A 12 mm hardened countershaft runs in an aluminium block, and its distance from a motor shaft behind it must be adjustable to take up chain slack: at least 1.5 mm further away. Design the bearing holder; one a year.

Zero is the long chain's plane; count to the left. The block spans 16.75 to 32.45 mm and has a 23 mm bore. Its bore centre lies 0.6 mm ahead of the shaft's normal axis and 1.04 mm above it. A frame wall's outer face is at 15.1 mm, with an opening 26 mm high. Rotating hubs leave 9.6 to 37.7 mm free. An M5 set screw in the block points up at the bore.

The long chain pulls 2.15 kN forward at 0; a short one pulls 1.17 kN rearward at 49 mm. Drawn-cup needle bearings, 12 x 16 x 10 mm, are in stock.

Turning an eccentric bore moves the shaft without any slide. The given offset makes the eccentricity 1.2 mm, and turning it from there draws the shaft up to 1.8 mm away from the motor.

Both chains overhang, so the bearings should stand far apart. A length of 27.7 mm fits between the hubs and puts their centres 17.1 mm apart. The inner one then sees about 5.2 kN.

I use C45 steel, turned to 22.97 mm outside; the eccentric bore, 15.98 mm for a press fit, is made on the mill. The thinnest wall is 2.3 mm. A 25 mm head, 6.95 mm long, stops against the block. Its 3 mm hole for a turning pin is in the thick side, 4 mm deep, and stays outside the frame wall where a hand can reach it. The set screw locks the plain outside at any angle.

CAD program (CadQuery, mm):

```python
"""Bearing cartridge. Slides through the block up to its head, whose end is z = 0, 9.8 mm left of the long chain's plane; z points left. Its bore is eccentric: turned, it sets the short chain's slack."""

import cadquery as cq

BORE_LEAD_IN = 0.5
NEEDLE_OD = 16
NEEDLE_SEAT = NEEDLE_OD - 0.02
NEEDLE_LEAD_IN = 0.3
CARTRIDGE_SEAT, CARTRIDGE_PLAY, CARTRIDGE_HEAD_D, CARTRIDGE_L, CARTRIDGE_HEAD_L = 23, 0.03, 25, 27.7, 6.95
ECCENTRIC = 1.2
TOMMY_D, TOMMY_DEEP, TOMMY_Z = 3, 4, 2.7  # hole for the pin that turns the cartridge

tommy_hole = (
    cq.Workplane("YZ", origin=(CARTRIDGE_HEAD_D / 2, 0, TOMMY_Z))
    .circle(TOMMY_D / 2)
    .extrude(-TOMMY_DEEP)
)

cartridge = (
    cq.Workplane("XY")
    .circle(CARTRIDGE_HEAD_D / 2)
    .extrude(CARTRIDGE_HEAD_L)
    .union(cq.Workplane("XY").circle((CARTRIDGE_SEAT - CARTRIDGE_PLAY) / 2).extrude(CARTRIDGE_L))
    .faces("<Z or >Z")
    .edges()
    .chamfer(BORE_LEAD_IN)
    .faces(">Z")
    .workplane(origin=(-ECCENTRIC, 0, CARTRIDGE_L))
    .hole(NEEDLE_SEAT)
    .faces("<Z or >Z")
    .edges(cq.selectors.RadiusNthSelector(0))
    .chamfer(NEEDLE_LEAD_IN)
    .cut(tommy_hole)
)

result = cartridge
```
